- Gives shape to the padded cuff that steadies the left upper arm in a worn support. A second cuff lower down carries the lift.
- Datum: the shoulder's lift axis, measured down the arm. Angles run round the arm from its outer side.
- Outside is a metal block 31 wide and 36 long, centred at 109. Two nuts with barrels 5.5 across join it at 97 and 113.
- Inside, 4.5 mm of padding lies against arms 300 to 420 round.
- A decorative rivet with a 4 mm stem sits 27° to the rear, at 120.
- The lower cuff's top edge can slide up to 136 on the outer side and 143 behind.
- On the inner side nothing may come above 80, for the armpit. Behind the shoulder it may rise 25 above the axis.
- It must open by hand. Sweat, washing; 50 a year.

The cuff has to spring open for different arms yet stand up by itself, so I use 1.2 mm PP sheet. Wrapped to a radius of about 45 mm it strains only 1.3%, which lets me cut it flat by laser and have the sewn cuff hold it round. A moulded shell would need its own tool for 50 pieces a year.

It runs 56° to the front and 250° round the back, leaving a gap that opens for thick arms. Behind the shoulder it rises 20 mm above the axis as a broad pad. On the inner side it narrows to a tongue from 89 to 132 mm, below the armpit.

The lower edge stays at 132 mm outside and dips to 139 mm behind, clear of the lower cuff at its highest. The two 5.5 mm holes grip the nuts' barrels, and a 4.3 mm hole clears the rivet.

The model, in CadQuery:

```python
"""Left upper cuff stiffener."""

import math
import cadquery as cq

BLOCK_NUTS = (-12, 4)
TEE_D = 5.5
FIXED_BLOCK = 109
CUFF_R, CUFF_FLAT = 40, 8
CLOTH_T, CUFF_FOAM_T, CUFF_SHELL_T = 0.5, 4, 1.2
CUFF_PAD_T = CLOTH_T + CUFF_FOAM_T
CUFF_FRONT, CUFF_TONGUE = 56, 70  # degrees that the wrap runs past its outer and its inner flat
UPPER_CUFF = [(CUFF_FRONT, 132, 8), (CUFF_FRONT, 58, 30), (0, 22, 40), (-44, 6, 15), (-60, -20, 18), (-102, -20, 18), (-108, 36, 80), (-96, 89, 15),
              (-180 - CUFF_TONGUE, 89, 12), (-180 - CUFF_TONGUE, 132, 12), (-140, 132, 60), (-82, 139, 40), (-28, 132, 40)]  # degrees round the arm, mm down it
UPPER_RIVET = (-27, 120)
RIVET_D = 4

INNER_R = CUFF_R + CUFF_PAD_T
NEUTRAL_R = INNER_R + CUFF_SHELL_T / 2  # keeps its length when the sheet is bent


def outline(corners):
    """The wire through corners (x, y, radius); a radius shrinks to what its sides leave it."""
    points, count = [cq.Vector(x, y, 0) for x, y, _ in corners], len(corners)
    sides = [(points[k - 1] - p, points[(k + 1) % count] - p) for k, p in enumerate(points)]
    wanted = [c[2] / math.tan(a.getAngle(b) / 2) for c, (a, b) in zip(corners, sides)]
    ends = []
    for k, (back, on) in enumerate(sides):
        reach = wanted[k] * min(1, back.Length / (wanted[k] + wanted[k - 1]), on.Length / (wanted[k] + wanted[(k + 1) % count]))
        ends.append((points[k] + back.normalized() * reach, points[k] + on.normalized() * reach))
    edges = []
    for k, (back, on) in enumerate(sides):
        if (ends[k - 1][1] - ends[k][0]).Length > 1e-6:
            edges.append(cq.Edge.makeLine(ends[k - 1][1], ends[k][0]))
        edges.append(cq.Edge.makeTangentArc(ends[k][0], back * -1, ends[k][1]))
    return cq.Wire.assembleEdges(edges)


def allowance(angle):
    return math.radians(angle) * NEUTRAL_R


def spot(angle, down):
    """Where a point of the cuff lies in the flat."""
    run = CUFF_FLAT * (3 if abs(angle) > 180 else 1) + allowance(abs(angle))
    return math.copysign(run, angle), down


# The flat blank, with the holes for its rivet and its block
blank = (
    cq.Workplane("XY")
    .newObject([outline([(*spot(angle, down), r) for angle, down, r in UPPER_CUFF])])
    .toPending()
    .extrude(CUFF_SHELL_T)
    .cut(cq.Workplane("XY").pushPoints([spot(*UPPER_RIVET)]).circle((RIVET_D + 0.3) / 2).extrude(CUFF_SHELL_T))
    .cut(cq.Workplane("XY").pushPoints([(0, FIXED_BLOCK + x) for x in BLOCK_NUTS]).circle(TEE_D / 2).extrude(CUFF_SHELL_T))
)


def between(x0, x1):
    """The part of the blank that lies between two lines across x."""
    return blank.intersect(cq.Workplane("XY").box(x1 - x0, 400, 10, centered=(False, True, True)).translate((x0, 0, 0)))


def rolled(x0, angle):
    """The blank from x0 on, rolled through an angle about the Y axis; it starts at +z and turns toward +x."""
    zone = between(x0, x0 + allowance(angle))
    box = zone.val().BoundingBox()
    ring = (
        cq.Workplane("YZ")
        .moveTo((box.ymin + box.ymax) / 2, NEUTRAL_R)
        .rect(box.ylen + 2, CUFF_SHELL_T)
        .revolve(angle, (0, 0, 0), (1, 0, 0))
    )

    def curled(edge, t0, t1, radius):
        count = 9 + int(edge.Length() * (t1 - t0) / 5)
        points = []
        for k in range(count):
            p = edge.positionAt(t0 + (t1 - t0) * k / (count - 1))
            turn = (p.x - x0) / NEUTRAL_R
            points.append(cq.Vector(radius * math.sin(turn), p.y, radius * math.cos(turn)))
        return cq.Edge.makeSpline(points, parameters=[float(k) for k in range(count)])

    knife = []
    for edge in zone.faces("<Z").edges("not |Y").vals():
        for t0, t1 in [(0, 0.5), (0.5, 1)] if edge.IsClosed() else [(0, 1)]:
            knife.append(cq.Face.makeRuledSurface(curled(edge, t0, t1, INNER_R - 0.4),
                                                  curled(edge, t0, t1, INNER_R + CUFF_SHELL_T + 0.4)))
    # the offcuts are all smaller than the cuff
    return cq.Workplane(obj=max(ring.val().split(*knife).Solids(), key=lambda s: s.Volume()))


def straight(x0, x1, start):
    """The blank between x0 and x1, tangent to the roll at start."""
    return between(x0, x1).translate((-start, 0, INNER_R))


def placed(body, angle, x):
    """A body turned about the Y axis, which then moves to the centre of a bend."""
    return body.rotate((0, 0, 0), (0, 1, 0), angle).translate((x, 0, -INNER_R))


FRONT_BEND, TONGUE_BEND = CUFF_FRONT - 3, CUFF_TONGUE - 3
front_end = CUFF_FLAT + allowance(FRONT_BEND)
back_end = -CUFF_FLAT - allowance(180)
tongue_start = back_end - 2 * CUFF_FLAT
tongue_end = tongue_start - allowance(TONGUE_BEND)

outer_flat = between(-CUFF_FLAT, CUFF_FLAT)
pieces = [
    placed(rolled(CUFF_FLAT, FRONT_BEND), 0, CUFF_FLAT),
    placed(straight(front_end, front_end + 50, front_end), FRONT_BEND, CUFF_FLAT),
    placed(rolled(back_end, 180), -180, -CUFF_FLAT),
    placed(straight(tongue_start, back_end, back_end), -180, -CUFF_FLAT),
    placed(rolled(tongue_end, TONGUE_BEND), -180 - TONGUE_BEND, CUFF_FLAT),
    placed(straight(tongue_end - 50, tongue_end, tongue_end), -180 - TONGUE_BEND, CUFF_FLAT),
]

result = cq.Workplane(obj=outer_flat.val().fuse(*[p.val() for p in pieces], tol=1e-4).clean())
```
